Between the lower and upper shells of a white home robot sits a hidden joint piece, which also carries the computer. Heights count from the lower shell's ledge, radii from the common axis. The ledge is 4 mm thick, spans radius 66 to 71, and has a 10.6 mm wide slot at the front; M3 threads lie at radius 61, 30° either side of front and of back, in bosses that reach inward from the ledge, flush with its top. The upper shell's foot, radius 68.5 to 70, stands 4 mm up. Its M3 screws point inward 16 mm up, at the back and 60° to each side of it, through pads whose inner faces lie at radius 66.5. The computer's holes are at x = -19 and 39, y = -42.5 and 6.5 (y back), its underside 16 mm up. Leads and warm air pass through. Loads: 100 N down, 5 N m twist. Twenty a year.

The 100 N should go straight from shell to shell, so the ring is a flat 4 mm band, radius 61 to 70.6, with the upper foot directly above the ledge. It is squeezed, not bent. A 7 mm spigot at radius 68 centres the upper shell.

For the twist, a 10 mm key drops into the ledge's slot. It takes 5/0.068 = 74 N, about 7 MPa on its side, so the four screws needn't carry it.

Three upright bosses hold inserts for the inward screws. Their faces at radius 66.4 almost touch the shell's pads, so tightening doesn't pull the shell in.

Two 8 mm bars with 12 mm posts carry the computer and leave the rest of the bore open for leads and air. Band, bosses, key and posts in one piece, 20 times a year, call for PA12 powder printing.

The model, in CadQuery:

```python
"""Shoulder ring. Is keyed and screwed to the ledge in the lower shell's mouth; it carries the upper shell on its band, centred by the spigot, and the computer on two bars."""

import math
import cadquery as cq

M3_CLEAR = 3.4
INSERT_D = 4
PILOT_2_2 = 1.75
BOSS_D = 9
SPACER_L = 12
LEDGE_R = 66
LEDGE_T = 4
KEY_W = 10
RING_R, RING_BORE_R, RING_T, RING_SPIGOT_R, RING_SPIGOT_H = 70.6, 61, 4, 68, 7
RING_BOSS_R, RING_BOSS, RING_BAR_W, RING_BOLT_CIRCLE, RING_BOLT_AZIMUTHS = 66.4, (10, 9), 8, 61, (30, 150, 210, 330)
RING_BOLTS = [(RING_BOLT_CIRCLE * math.sin(math.radians(a)), -RING_BOLT_CIRCLE * math.cos(math.radians(a))) for a in RING_BOLT_AZIMUTHS]
COMPUTER_Y = -18
COMPUTER_BOSS_D = 6
COMPUTER_HOLE_XS = (-19, 39)  # its holes lie on 58 x 49
COMPUTER_HOLES = [(x, y) for y in (-24.5, 24.5) for x in COMPUTER_HOLE_XS]
SHOULDER_SCREW_AZIMUTHS = (120, 180, 240)
SHOULDER_SCREW_H = 12

top, boss_top, boss_back = RING_T + RING_SPIGOT_H, RING_T + SHOULDER_SCREW_H + 5, RING_BOSS_R - RING_BOSS[1]

ring = (
    cq.Workplane("XZ")
    .polyline([(RING_BORE_R, 0), (RING_R - 1, 0), (RING_R, 1), (RING_R, RING_T), (RING_SPIGOT_R, RING_T), (RING_SPIGOT_R, top - 1),
               (RING_SPIGOT_R - 1, top), (RING_SPIGOT_R - 2.5, top), (RING_SPIGOT_R - 2.5, RING_T), (RING_BORE_R, RING_T)])
    .close()
    .revolve(360, (0, 0, 0), (0, 1, 0))
)

key = (
    cq.Workplane("XY", origin=(0, -LEDGE_R - 1, -LEDGE_T))
    .box(KEY_W, 5, LEDGE_T, centered=(True, True, False))
    .faces("<Z").edges().chamfer(0.8)
)
ring = ring.union(key)

screw_hole = cq.Workplane("YZ", origin=(boss_back, 0, RING_T + SHOULDER_SCREW_H)).circle(INSERT_D / 2).extrude(RING_BOSS[1])
boss = (
    cq.Workplane("XZ")
    .polyline([(boss_back, 0), (RING_BOSS_R, 0), (RING_BOSS_R, boss_top - 1), (RING_BOSS_R - 1, boss_top), (boss_back, boss_top)])
    .close()
    .extrude(RING_BOSS[0] / 2, both=True)
    .cut(screw_hole)
)
for azimuth in SHOULDER_SCREW_AZIMUTHS:
    ring = ring.union(boss.rotate((0, 0, 0), (0, 0, 1), azimuth - 90))

bars = (
    cq.Workplane("XY")
    .pushPoints([(x, 0) for x in COMPUTER_HOLE_XS])
    .rect(RING_BAR_W, 2 * RING_R)
    .extrude(RING_T)
    .intersect(cq.Workplane("XY").circle(RING_BORE_R + 1).extrude(RING_T))
)
bolt_pads = cq.Workplane("XY").pushPoints(RING_BOLTS).circle(BOSS_D / 2 + 1).extrude(RING_T)
ring = ring.union(bars).union(bolt_pads)

computer_bosses = (
    cq.Workplane("XY", origin=(0, COMPUTER_Y, RING_T))
    .pushPoints(COMPUTER_HOLES)
    .circle(COMPUTER_BOSS_D / 2)
    .extrude(SPACER_L)
)
pilots = (
    cq.Workplane("XY", origin=(0, COMPUTER_Y, RING_T + SPACER_L))
    .pushPoints(COMPUTER_HOLES)
    .circle(PILOT_2_2 / 2)
    .extrude(-7)
)
ring = ring.union(computer_bosses).cut(pilots)

bolt_holes = cq.Workplane("XY").pushPoints(RING_BOLTS).circle(M3_CLEAR / 2 + 0.1).extrude(RING_T)
ring = ring.cut(bolt_holes)

result = ring
```
